On each side of a folding drone, one part holds the folded rear arm and carries a whip aerial. Origin: on the frame rail's outer face, midway between two M4 threads that lie 35 mm apart along the rail. x points outward, y up.

Requirements:
- The folded arm is a 50 mm tube that lies level along the rail but 4° askew to it, its axis crossing the part's middle plane at x = 95, y = 0. It swings in level from outside and is pushed home and pulled out by hand.
- Hold it against 50 N outward, which is the arm's pull when the drone is tilted by 20°.
- The aerial hangs upright at x = 55 with its shoulder at y = −33. It has an M6 stud 9 mm long and a thin nut.
- Another folded arm passes overhead, and its socket reaches down to y = 37.5; stay below that.
- The same part must serve left and right.
- Sun, rain, spray.
- 6,000 a year.

Gripping a tube that swings in by hand calls for a spring, and the aerial for a stiff shelf. Glass-filled nylon, PA6-GF30, does both in one moulding. It is parted through its middle plane and symmetrical about it, so one part fits both sides.

The clip is a C of 25.8 mm inner radius with jaws 6 mm thick and 18 mm wide. Its mouth is 42 mm, so each jaw opens 4 mm as the tube passes, and flared tips lead the tube in. Each jaw reaches 44 mm from root to tip but is an arc 62 mm long, so it bends more easily than a straight finger: the square of the lever arm, summed along the arc, is 52,000 mm³, against 44³ / 3 = 28,400 mm³. The strain is 44 × 3 × 4 / 52,000 = 1.0%, which is moderate for a filled nylon. The C's top lies at y = 31.8 and stays below 36 as the jaws open, clear of the arm overhead. The mould's gate is on the back of the C, so that the jaws can still be packed once the thinner stay has frozen.

The 50 N sets the jaws' thickness. With 6,000 MPa for damp nylon, each has a stiffness of 6,000 × 324 / 52,000 = 37 N/mm. The pull peaks when each jaw is 2.6 mm open and the tube wedges it at a slope of 0.35: 2 × 37 × 2.6 × 0.35 = 67 N. Jaws 4.5 mm thick would let go at 31 N, and friction on a wet, shaken tube can't be counted on for the rest. With friction of 0.2, a hand at the clip needs up to 2 × 37 × 3 × 0.52 = 115 N to push the arm home or pull it out, and less near the arm's end. Snap life and the 50 N hold must still be tested.

A 3 mm stay carries the C. Below it a 3 mm shelf, propped by a strut, takes the aerial's stud in a 6.2 mm hole and leaves thread for the nut. The shelf's end rises to the stay and leans toward the rail, which leaves 2.6 mm beside the lower jaw for the mould's steel. The 4 mm back plate spreads the load of the two screws over 48 mm of rail.

The model, in CadQuery:

```python
"""Aerial bracket."""

import cadquery as cq

CLIP_REACH, CLIP_R, CLIP_MOUTH, CLIP_HALF, CLIP_SCREW = 95, 25.8, 42, 11, 17.5
WHIP_X, SHELF_Y, SHELF_T, SHELF_L, SHELF_HALF = 55, -33, 3, 66, 9       # the whip aerial's bracket, from the rail and the rear arm's level
JAW_T, JAW_LAND = 6, 17                     # its clip for the rear arm: the jaws' thickness, and where their lead-in begins
SIDES = (1, -1)


def parted(outline, half, angle):
    """An outline on the parting plane z = 0, drafted to both sides."""
    upper = outline.extrude(half, taper=angle)
    return upper.union(upper.mirror("XY"))


def turned(profile, x):
    """A revolve of (r, z) about the upright axis at x."""
    return cq.Workplane("XZ", origin=(x, 0, 0)).polyline(profile).close().revolve(360, (0, 0), (0, 1))


def shelf_moulding():
    """A thin shelf on a strut. The whip aerial hangs under it, and the folded rear arm snaps into the sprung C at its tip."""
    top = SHELF_Y + SHELF_T
    inner_corner = (SHELF_L - 3.5, top)
    profile = [(2, SHELF_Y), (SHELF_L, SHELF_Y), (SHELF_L - 6, 0), (SHELF_L - 6 - SHELF_T, 0), inner_corner, (2, top)]      # its end leans clear of the lower jaw
    shelf_outline = (
        cq.Sketch()
        .polygon([*profile, profile[0]])
        .vertices(">X").fillet(3)
        .reset()
        .vertices(cq.selectors.NearestToPointSelector((*inner_corner, 0))).fillet(1)
        .reset()
    )
    shelf = parted(cq.Workplane("XY").placeSketch(shelf_outline), SHELF_HALF, 1)

    strut = parted(cq.Workplane("XY").polyline([(2, -6), (2, -13), (27, top - 1), (36, top - 1)]).close(), 1.2, 1)

    stay_end = CLIP_REACH - CLIP_R
    stay = parted(cq.Workplane("XY").center((2 + stay_end) / 2, 0).rect(stay_end - 2, SHELF_T), SHELF_HALF, 1)

    jaws = turned([(0, -SHELF_HALF), (CLIP_R + JAW_T - 0.15, -SHELF_HALF), (CLIP_R + JAW_T, 0), (CLIP_R + JAW_T - 0.15, SHELF_HALF), (0, SHELF_HALF)], CLIP_REACH)
    seat = turned([(0, -CLIP_HALF), (CLIP_R + 0.2, -CLIP_HALF), (CLIP_R, 0), (CLIP_R + 0.2, CLIP_HALF), (0, CLIP_HALF)], CLIP_REACH)

    lower = [(CLIP_REACH + x, -CLIP_MOUTH / 2 - y) for x, y in ((0, 0), (JAW_LAND, 0), (JAW_LAND + 20, 14))]
    mouth = parted(cq.Workplane("XY").polyline(lower + [(x, -y) for x, y in reversed(lower)]).close(), CLIP_HALF, -1)

    y0, y1 = SHELF_Y - 0.5, 7
    plate_outline = cq.Sketch().rect(4, y1 - y0).vertices().fillet(1.5).reset()
    plate = parted(cq.Workplane("XY", origin=(2, (y0 + y1) / 2, 0)).placeSketch(plate_outline), 24, 0.5)

    return shelf.union(strut).union(stay).union(jaws).cut(seat).cut(mouth).union(plate)


moulding = shelf_moulding()

clip_holes = cq.Workplane("YZ").pushPoints([(0, s * CLIP_SCREW) for s in SIDES]).circle(4.5 / 2).extrude(5)
whip_hole = cq.Workplane("XZ", origin=(WHIP_X, SHELF_Y + SHELF_T + 1, 0)).circle(6.2 / 2).extrude(SHELF_T + 2)

result = moulding.cut(clip_holes).cut(whip_hole)
```
